Could you design the soft wrap for the links of a powered leg? It keeps the patient's limb and clothes off the hard edges between a plastic cover and the metal saddle behind it. On the shanks, small air fittings are sewn to it as well, and two webbing slides of 24 × 78 mm, with their length along the link: one on the front, and one over the middle of the outer face.

Measured at the wrap's middle, the link is 73 mm wide and 82 mm deep from saddle to cover top, with rounded corners on the cover; the saddle itself is only 40 mm wide, and the cover takes up only the outer 58 mm of the depth. On the shanks, four round spacers, 10 mm across, stand on the saddle in a 24 × 62 mm pattern about that middle, and a cuff's webbing lies 3 mm above the saddle. Cover screws sit on the sides, 60 mm toward the joint and 70 mm away from it.

It must open without tools to reach the cover. Four per machine, 240 a year, thighs and shanks alike.

The gap under the cuff's webbing sets the thickness: 3 mm of padded fabric fills it without lifting the cuff. Wrapped round the link it encloses 73 × 82 mm, with 6 mm inner corners. From each edge of the saddle to the cover's rim, 16.5 mm to the side and 24 mm up, it runs unsupported for about 38 mm round the corner, and keeps its shape there only by its own stiffness.

The ends meet near the middle of the outer face, away from the limb, with a 1 mm gap. They don't overlap, so on their own they would give hook-and-loop tape nothing to grip. A flap of hook tape bridges the gap, and the band opens by hand. The flap is 50 mm wide, 64 mm long and 1.5 mm thick: sewn by half its width to the outside of one end, it laps 24 mm over the other. The padded fabric is one with a loop face outside, so that the other end needs no tape of its own, and the flap stays between the binding's seams, where its hooks find loops. On the shanks the outer slide lies across the gap, so it is sewn on with the band open, to the flap and the flap's end only; through both ends, it would keep the band from opening. It lies on the flap, 1.5 mm farther out than on the bare band, and the leg's designer is asked to place it there.

Four 10.5 mm holes pass the spacers. At 78 mm the band reaches only 2.75 mm past them, so the binding's seam, 6 mm in from each edge, is broken at each hole. On the shanks the spacers hold the band there; on the thighs nothing does, so the seam is back-stitched on both sides of every hole. The width keeps well clear of the cover screws.

It is cut flat by laser, bound along its edges and formed to the link. The holes stay unused on the thighs, which saves a second pattern.

The model, in CadQuery:

```python
"""Link band, as wrapped. x runs across the link and y along it, from the band's middle; z = 0 is its face toward the limb, and the saddle lies at z = 3."""

import cadquery as cq

WEB_T = 2
SEAM_IN = 6
SEAM_W = 0.6
SEAM_DEPTH = 0.3
COVER_W = 73
COVER_TOP = 62
BAR_IN = -12
SADDLE_T = 8
SADDLE_IN = BAR_IN - SADDLE_T
SHELL_SCREWS = [(x, y) for x in (-12, 12) for y in (-31, 31)]
SPACER_D = 10
SPACER_LENGTH = 5
BAND_T = SPACER_LENGTH - WEB_T
BAND_W = 78
BEND_R = 9  # outer radius
LOOP_W = COVER_W - 12 + 2 * BEND_R
LOOP_H = COVER_TOP - SADDLE_IN - 12 + 2 * BEND_R
GAP = 1  # between the band's ends, from x = 0 toward -x
FLAP = (50, 64, 1.5)  # hook tape that shuts the band: across the gap, along the link, thickness
HOOK_PLAY = 0.1  # drawn between the hooks and the end that they grip, since the band opens there

corner = 3
d = SPACER_D + 0.5


def block(inset, w):
    """The band's outline, filled, that far in from its outer face."""
    return (
        cq.Workplane("XY")
        .box(LOOP_W - 2 * inset, w, LOOP_H - 2 * inset)
        .edges("|Y")
        .fillet(BEND_R - inset)
        .translate((0, 0, LOOP_H / 2))
    )


def belt(t, w):
    """A closed belt of that thickness, inward from the outline."""
    return block(0, w).cut(block(t, w + 2))


# the band, open at the gap, with the corners of both ends rounded
gap = cq.Workplane("XY").box(GAP, BAND_W + 2, 3 * BAND_T).translate((-GAP / 2, 0, LOOP_H))
band = (
    belt(BAND_T, BAND_W)
    .cut(gap)
    .edges("|Z")
    .filter(lambda e: abs(e.Center().x) < 2 * GAP)
    .fillet(corner)
)

holes = cq.Workplane("XY").pushPoints(SHELL_SCREWS).circle(d / 2).extrude(BAND_T + 0.5)
band = band.cut(holes)

seam = belt(SEAM_DEPTH, SEAM_W)
for s in (-1, 1):
    band = band.cut(seam.translate((0, s * (BAND_W / 2 - SEAM_IN), 0)))

# the flap lies on the end at x = 0 and reaches across the gap
play = (
    cq.Workplane("XY", origin=(-FLAP[0], 0, LOOP_H))
    .box(FLAP[0], BAND_W, HOOK_PLAY, centered=(False, True, False))
)
flap = (
    cq.Workplane("XY", origin=(0, 0, LOOP_H))
    .box(*FLAP, centered=(True, True, False))
    .cut(play)
)

result = band.union(flap)
```
